A cemented doublet, 23 mm across, has to be held up in its cell by a ring screwed in from below. The glass's lower face bulges downward with a 19 mm radius, and the light needs at least 21 mm of it. Measured down from the circle where ring and glass touch, the cell's M24 x 0.5 thread runs from 0.8 mm to the cell's end at 3.1 mm; moving iris parts pass 0.8 mm below that end, so the ring may not stand out. The condenser works in polarized light, which shows any strain in the glass, and 2,000 are made a year.

A plain threaded ring does this: aluminium 6061-T6, turned and threaded in one chucking, then anodised.

It is 3 mm long, so it ends just inside the cell and still has about 2 mm of thread engaged. The bore is 21.6 mm. Its upper inner corner is left unchamfered and meets the bulging glass on a full circle, which spreads the load evenly. The light keeps more than its 21 mm, and the ring's wall is 1.2 mm to the thread's outside.

Two slots across the lower face, 1.5 mm wide and 0.8 mm deep, take a spanner. The fitter can run the ring up gently until it touches and leave it there, with no pressing. A thread that isn't tightened works loose, so a small drop of thread lock at the outer end of each slot then holds the ring to the cell; it must not reach the glass. Both outer edges are chamfered by 0.3 mm to start the fine thread.

CAD program (OpenSCAD, mm):

```openscad
// Lens retainer.

$fn = 96;

EDGE = 0.3;  // broken edges and lead-ins
RETAINER_H = 3;
SPANNER_W = 1.5;
SPANNER_DEPTH = 0.8;
LENS_THREAD = 24;
CROWN_CLEAR = 21.6;
eps = 0.01;

thread = LENS_THREAD;
clear = CROWN_CLEAR;

module ring() {
    rotate_extrude()
        polygon([
            [clear / 2, -RETAINER_H],
            [thread / 2 - EDGE, -RETAINER_H],
            [thread / 2, -RETAINER_H + EDGE],
            [thread / 2, -EDGE],
            [thread / 2 - EDGE, 0],
            [clear / 2, 0]
        ]);
}

difference() {
    ring();
    // spanner slots
    translate([-thread, -SPANNER_W / 2, -RETAINER_H - eps])
        cube([2 * thread, SPANNER_W, SPANNER_DEPTH + eps]);
}
```
